One shaft carries the rotor of a 23 N m servo motor, its output and its resolver. Zero is the mounting face; rearward is positive.

- Output, −60 to 0: 28 j6, key 8 × 7 × 50, M10 end thread.
- Bearings: 30 bore at 10 to 26, located both ways; 25 bore at 186 to 201.
- Rotor core: four equal packs from 71.5 to 177.5, each with four keyways, of which one is used; bore 36.06, driven by two 4 × 4 × 40 keys. End plates 6 thick are shrunk on: bore 37.92 in front, 35.92 behind. All come on from the rear.
- Resolver: bore 12.7 from 206.9 to 232.7, 3 mm key in line with the core's; then a 1.2 washer and an M12 × 1 nut, 14.4 high.

Peak torque 91 N m, reversing, with 1,000 N across at −30. We build 2,000 a year.

C45 is turned between chuck and centre, milled for its keys, then ground on the seats. The worst section is under the output keyway, where a 24 mm circle remains: 91 N m and 27 N m of bending give about 60 MPa, so a plain carbon steel will do.

The diameters fall from a 44 mm collar toward both ends. The collar stops the front plate at 65.5 mm. Behind it the plate's seat is 38 mm and the core's 36 mm, so the tight front plate passes freely over the core's seat. A 37 mm shoulder backs the front bearing, and a circlip groove of 28.6 mm holds it from the front.

All four keyways lie on one line, which clocks the resolver to the rotor and lets them be milled in one clamping. Reliefs at the shoulders of the bearing, plate, core and resolver seats let the grinding wheel run out. The output's small step at 0 has none, so the wheel's corner leaves a slight radius there, which the chamfer in the coupling's bore must clear.

The model, in CadQuery:

```python
"""Shaft."""

import math
import cadquery as cq

FRONT_L = 48
HOUSING_L = 153
LEAD_IN = 0.5
HOUSING_Z = FRONT_L
REAR_Z = HOUSING_Z + HOUSING_L
FRONT_BEARING = (30, 62, 16, 39, 55, 9.5)  # 6206
REAR_BEARING = (25, 52, 15, 33, 45, 7.9)  # 6205
FRONT_BEARING_Z = 10
REAR_BEARING_Z = 186
SHAFT_CLIP_GROOVE = 28.6
SHAFT_CLIP_SLOT = 1.6
WEB_TO = 7
SHEET_T, SHEETS = 0.5, 212
STACK_L = SHEET_T * SHEETS
STACK_Z = HOUSING_Z + (HOUSING_L - STACK_L) / 2
END_D, END_L, END_CHAMFER = 28, 60, 1
KEY = (8, 7, 50)
KEY_DEPTH = 4
KEY_FIT = 0.03
KEY_Z = -28
END_THREAD_D, END_THREAD_L, END_CONE_D = 10, 22, 19
SEAT_FIT, RELIEF_W, RELIEF_H = 0.01, 1.5, 0.3  # k5 bearing seats, grinding reliefs
SHOULDER_D, SHOULDER_END, COLLAR_D, CORE_SEAT_D, REAR_SHOULDER_D, NECK_D = 37, 38, 44, 36, 31, 18
PLATE_SEAT_D = 38  # the front plate passes freely over the core's seat
CORE_KEY, CORE_KEY_DEPTH = (4, 4, 40), 2.5  # light keys, since each pack's other keyways stay empty and the rotor must balance
CORE_KEY_ZS = [STACK_Z + k * STACK_L / 4 for k in (1, 3)]  # each key takes two packs
TAIL_KEY, TAIL_KEY_DEPTH = (3, 3, 12), 1.8  # clocks the resolver to the poles
TAIL_THREAD_D, TAIL_PITCH, TAIL_RELIEF_D, TAIL_END = 12, 1, 10.5, 248.5
PLATE_T = 6
RESOLVER_BORE = 12.7
RESOLVER_HUB_L = 25.8
RESOLVER_HUB_OUT = 1.1
RESOLVER_Z = REAR_Z + WEB_TO
RESOLVER_HUB_Z = RESOLVER_Z - RESOLVER_HUB_OUT
TAIL_KEY_Z = RESOLVER_HUB_Z + RESOLVER_HUB_L / 2
PITCH = {2.5: 0.45, 3: 0.5, 4: 0.7, 5: 0.8, 6: 1, 10: 1.5, 12: 1.75}
TAP_DRILL = {2.5: 2.05, 3: 2.5, 4: 3.3, 5: 4.2, 6: 5, 10: 8.5}


def tan(degrees):
    return math.tan(math.radians(degrees))


def drill_depth(d, thread):
    """Full-diameter depth of the tap drill under a thread of that length."""
    return thread + 3 * PITCH[d]


def turned(points):
    """A solid of revolution about z through (radius, z) points."""
    return cq.Workplane("XZ").polyline(points).close().revolve(360, (0, 0, 0), (0, 1, 0))


def tapped(d, thread):
    """The room of a blind tapped hole below z = 0."""
    r, depth = TAP_DRILL[d] / 2, drill_depth(d, thread)
    return turned([(0, 0), (d / 2, 0), (d / 2, -thread), (r, -thread), (r, -depth), (0, -depth - r * tan(20))])


def sleeve(bore, outside, length):
    return cq.Workplane("XY").circle(outside / 2).circle(bore / 2).extrude(length)


def shaft_steps():
    """(diameter, from, to) along the shaft."""
    front, rear = FRONT_BEARING_Z + FRONT_BEARING[2], REAR_BEARING_Z + REAR_BEARING[2]
    core_from, core_to, tail = STACK_Z - PLATE_T, STACK_Z + STACK_L + PLATE_T, RESOLVER_HUB_Z + RESOLVER_HUB_L - 1
    return [(END_D, -END_L, 0), (FRONT_BEARING[0] + SEAT_FIT, 0, front), (SHOULDER_D, front, SHOULDER_END), (COLLAR_D, SHOULDER_END, core_from),
            (PLATE_SEAT_D, core_from, STACK_Z - LEAD_IN), (CORE_SEAT_D, STACK_Z - LEAD_IN, core_to + LEAD_IN),
            (REAR_SHOULDER_D, core_to + LEAD_IN, REAR_BEARING_Z), (REAR_BEARING[0] + SEAT_FIT, REAR_BEARING_Z, rear + LEAD_IN),
            (NECK_D, rear + LEAD_IN, RESOLVER_HUB_Z), (RESOLVER_BORE - 0.02, RESOLVER_HUB_Z, tail), (TAIL_THREAD_D, tail, TAIL_END)]


def shaft_grooves():
    """(diameter, from, width): circlip groove, grinding reliefs, thread relief."""
    steps = shaft_steps()
    return [(SHAFT_CLIP_GROOVE, FRONT_BEARING_Z - SHAFT_CLIP_SLOT, SHAFT_CLIP_SLOT), (FRONT_BEARING[0] - 2 * RELIEF_H, steps[1][2] - RELIEF_W, RELIEF_W),
            *[(round(steps[k][0], 1) - 2 * RELIEF_H, steps[k][1], RELIEF_W) for k in (4, 5, 7, 9)], (TAIL_RELIEF_D, steps[-1][1], 2 * TAIL_PITCH)]


def shaft_profile():
    """(radius, z) from the drive end to the tail; each step has a chamfer on its outer edge."""
    steps, points = shaft_steps(), []
    for k, (d, start, end) in enumerate(steps):
        c = END_CHAMFER if k == 0 else 0.7 if k == len(steps) - 1 else 0.2 if d < NECK_D else LEAD_IN
        points += [(d / 2 - c, start), (d / 2, start + c)] if k == 0 or d > steps[k - 1][0] else [(d / 2, start)]
        points += [(d / 2, end - c), (d / 2 - c, end)] if k == len(steps) - 1 or d > steps[k + 1][0] else [(d / 2, end)]
    return points


def shaft_keyways():
    """(width, length, middle, diameter of its seat, depth) of the output keyway, the core's two and the resolver's."""
    return [(KEY[0] - KEY_FIT, KEY[2], KEY_Z, END_D, KEY_DEPTH), *[(CORE_KEY[0], CORE_KEY[2], z, CORE_SEAT_D, CORE_KEY_DEPTH) for z in CORE_KEY_ZS],
            (TAIL_KEY[0] - KEY_FIT, TAIL_KEY[2], TAIL_KEY_Z, RESOLVER_BORE - 0.02, TAIL_KEY_DEPTH)]


shaft = turned([(0, -END_L), *shaft_profile(), (0, TAIL_END)])
for d, start, width in shaft_grooves():
    shaft = shaft.cut(sleeve(d, COLLAR_D + 2, width).translate((0, 0, start)))

end_hole = tapped(END_THREAD_D, END_THREAD_L).rotate((0, 0, 0), (1, 0, 0), 180).translate((0, 0, -END_L))
end_cone = turned([(0, -END_L), (END_CONE_D / 2, -END_L), (0, -END_L + END_CONE_D / 2)])
shaft = shaft.cut(end_hole).cut(end_cone)
shaft = shaft.cut(turned([(0, TAIL_END), (2, TAIL_END), (0, TAIL_END - 2 / tan(30))]))  # centre for turning and grinding

for width, length, z, d, depth in shaft_keyways():
    seat = cq.Plane(origin=(0, d / 2 - depth, z), xDir=(0, 0, 1), normal=(0, 1, 0))
    shaft = shaft.cut(cq.Workplane(seat).slot2D(length, width).extrude(10))

result = shaft
```
